The hand tiller of a tug turns on a vertical spindle. This part holds the spindle's bearings under a fixed plate. Heights are from the plate's top face, downward.

- The plate is 8 mm thick and 140 mm wide, with a 66 mm bore and four M6 threads on a 112 mm circle. The part is fitted from below.
- A stop moves in a slot in the plate, at radii 38 to 48, and reaches down to 7 mm.
- The bearings are two taper roller bearings, 30 × 55 × 17, mounted back to back. The spindle's shoulder is at 0, and its lock nut bears on the lower inner ring at 46 mm.
- An angle sensor, 76 mm in diameter, hangs below on two M4 screws on a 66 mm circle.
- A 400 N push at the grips, 528 mm above the plate, gives 211 N m.
- 120 a year, indoors.

Everything that matters here is round and on one axis, so I turn it from free-cutting steel, then drill and tap it.

The length is 46 mm, from the spindle's shoulder to the nut. Each end has a seat 17 mm deep and 54.98 mm in diameter, which grips the 55 mm outer ring. The 12 mm shoulder between them, bored to 49 mm, holds the rings apart for the back-to-back pair.

A spigot just under 66 mm centres the part in the plate and ends flush with its top. Below it a flange, 124 mm in diameter and 9 mm thick, takes the four M6 screws. It also closes the slot from below, 1 mm clear of the stop. Under 211 N m the most loaded screw carries about 1 kN.

The body is 76 mm in diameter, like the sensor. That leaves about 3 mm of steel on each side of the M4 holes. Zinc plating protects it.

CAD program (CadQuery, mm):

```python
"""Swivel housing."""

import math
import cadquery as cq

FLANGE_T = 9
TILLER_PLATE_T = 8
HOUSING_D = 66
HOUSING_BODY = 76
HOUSING_L = 46
HOUSING_PCD = 112
ANGLE_PCD = 66
SWIVEL_SEAT = 54.98
TAPER_W = 17
PITCH = {3: 0.5, 4: 0.7, 5: 0.8, 6: 1, 8: 1.25, 10: 1.5, 12: 1.75}
CLEAR = {3: 3.4, 4: 4.5, 5: 5.5, 6: 6.6, 8: 9, 10: 11, 12: 13.5}


def turned(*profile):
    """The body that a half section (r, z) sweeps about z."""
    return cq.Workplane("XZ").polyline(profile).close().revolve(360, (0, 0, 0), (0, 1, 0))


def blind_tap(d, depth):
    """A tapped blind hole from z = 0 up, with the drill's run-out and point."""
    core, deep = round(d - PITCH[d], 1) / 2, depth + 3 * PITCH[d]
    return turned((0, 0), (d / 2, 0), (d / 2, depth), (core, depth), (core, deep), (0, deep + core / math.tan(math.radians(59))))


def bearing_seats(d, top, bottom, width):
    """A bore with a bearing's seat at each end."""
    r, shoulder = d / 2, round(d / 2 - 3, 1)
    return [(r + 0.6, top), (r, top - 0.6), (r, top - width), (shoulder, top - width), (shoulder, bottom + width), (r, bottom + width), (r, bottom + 0.6),
            (r + 0.6, bottom)]


FLANGE_LOW = -TILLER_PLATE_T - FLANGE_T
SWIVEL_HOUSING = [(HOUSING_BODY / 2 - 0.5, -HOUSING_L), (HOUSING_BODY / 2, 0.5 - HOUSING_L), (HOUSING_BODY / 2, FLANGE_LOW), (62, FLANGE_LOW), (62, -TILLER_PLATE_T),
                  (HOUSING_D / 2 - 0.03, -TILLER_PLATE_T),
                  (HOUSING_D / 2 - 0.03, -0.6), (HOUSING_D / 2 - 0.6, 0), *bearing_seats(SWIVEL_SEAT, 0, -HOUSING_L, TAPER_W)]

flange_holes = (
    cq.Workplane("XY", origin=(0, 0, FLANGE_LOW))
    .polarArray(HOUSING_PCD / 2, 45, 360, 4)
    .circle(CLEAR[6] / 2)
    .extrude(FLANGE_T)
)

housing = turned(*SWIVEL_HOUSING).cut(flange_holes)
for x in (ANGLE_PCD / 2, -ANGLE_PCD / 2):
    housing = housing.cut(blind_tap(4, 9).translate((x, 0, -HOUSING_L)))

result = housing
```
